Each corner of a welding table's body needs a piece that passes the body's load into a screwed-on leg. Datum: the body's outer corner and lower edge.

- Two 304 walls, 12 thick, meet here. Inside each is a rebate 3 deep, from 18 to 215 mm along the wall, whose shoulder 28 mm up faces down. A 6 mm fillet fills the walls' inner corner.
- The body is welded upside down. The piece should lie on the two shoulders by itself, then be welded in from both sides.
- The leg's axis is 94 from both outer faces. Its head is a plate 150 square with corners of radius 25, bearing 13 mm above the lower edge. Four M12 screws on a 116 circle, in line with the walls, reach 14.5 into the piece.
- All four heads must bear in one plane, though welding may tilt the piece by 1 degree.
- Load: 8.5 kN upward from the leg.
- 800 a year.

A flat plate of 304, laser-cut from 20 mm stock, welds to the walls without a change of steel. It runs 200 along each wall and narrows to a free corner 165 out. These long edges put both the plate's centre of mass and the leg's axis inside the triangle of the two ledges, so it lies on them by itself and the leg's push does not tip it.

With the load at the ledges' far ends, the section through two screw holes sees 4,250 N × 97 mm / 5,300 mm³ ≈ 78 N/mm², against about 210 for 304.

A tilt of 1 degree over 200 mm is 3.5 mm. The seat is therefore milled after welding, from 20 down to 15, in one plane with the others. An 8 mm rim along the walls stays at full thickness for the lower weld, 2 mm clear of the leg's head.

The inner corner is cut off by 18 to pass the walls' fillet. The four M12 holes are tapped right through the 15 mm.

CAD program (CadQuery, mm):

```python
"""Leg mount. The origin lies in the seat, on the leg's axis. The long -x and -y edges let it lie steady on the walls' ledges."""

import cadquery as cq

PLATE = 12  # top and walls, as faced after welding
SEAM_CLIP = 12  # corners cut back to clear a fillet weld
LEDGE = 3
LEG_INSET = 94  # from the sides to the leg's axis
MOUNT, MOUNT_EDGE = 165, 200  # to the mount's free corner, and along each wall
MOUNT_T, RAW_MOUNT = 15, 20  # at the seat, which is milled after welding, and as cut
MOUNT_RIM = 8
MOUNT_R, MOUNT_TIP_R = 12, 3
CORNER_R = 25
BOLT_CIRCLE = 116
MOUTH = 0.5  # chamfer at tapped holes
BOLT_D = 12
MOUNT_CORNER = PLATE - LEDGE - LEG_INSET  # from the leg's axis
SEAT_CORNER = MOUNT_CORNER + MOUNT_RIM


def bolt_places():
    """One on each side of the leg, in line with the walls; none lies under a bore of the table's top."""
    return [(x * BOLT_CIRCLE / 2, y * BOLT_CIRCLE / 2) for x, y in ((0, -1), (1, 0), (0, 1), (-1, 0))]


mount = (
    cq.Workplane("XY", origin=(MOUNT_CORNER, MOUNT_CORNER, MOUNT_T))
    .polyline([(0, 0), (MOUNT_EDGE, 0), (MOUNT, MOUNT), (0, MOUNT_EDGE)])
    .close()
    .extrude(-RAW_MOUNT)
)
mount = mount.edges("|Z and (>X or >Y)").fillet(MOUNT_TIP_R)
mount = mount.edges("|Z").edges(">(1,1,0)").fillet(MOUNT_R)
mount = mount.edges("|Z").edges("<(1,1,0)").chamfer(SEAM_CLIP + 2 * LEDGE)

seat = (
    cq.Workplane("XY", origin=(SEAT_CORNER, SEAT_CORNER, 0))
    .rect(MOUNT_EDGE + CORNER_R, MOUNT_EDGE + CORNER_R, centered=False)
    .extrude(MOUNT_T - RAW_MOUNT)
    .edges("|Z")
    .fillet(CORNER_R)
)

result = (
    mount.cut(seat)
    .copyWorkplane(cq.Workplane("YX"))
    .pushPoints(bolt_places())
    .cskHole(BOLT_D, BOLT_D + 2 * MOUTH, 90)
)
```
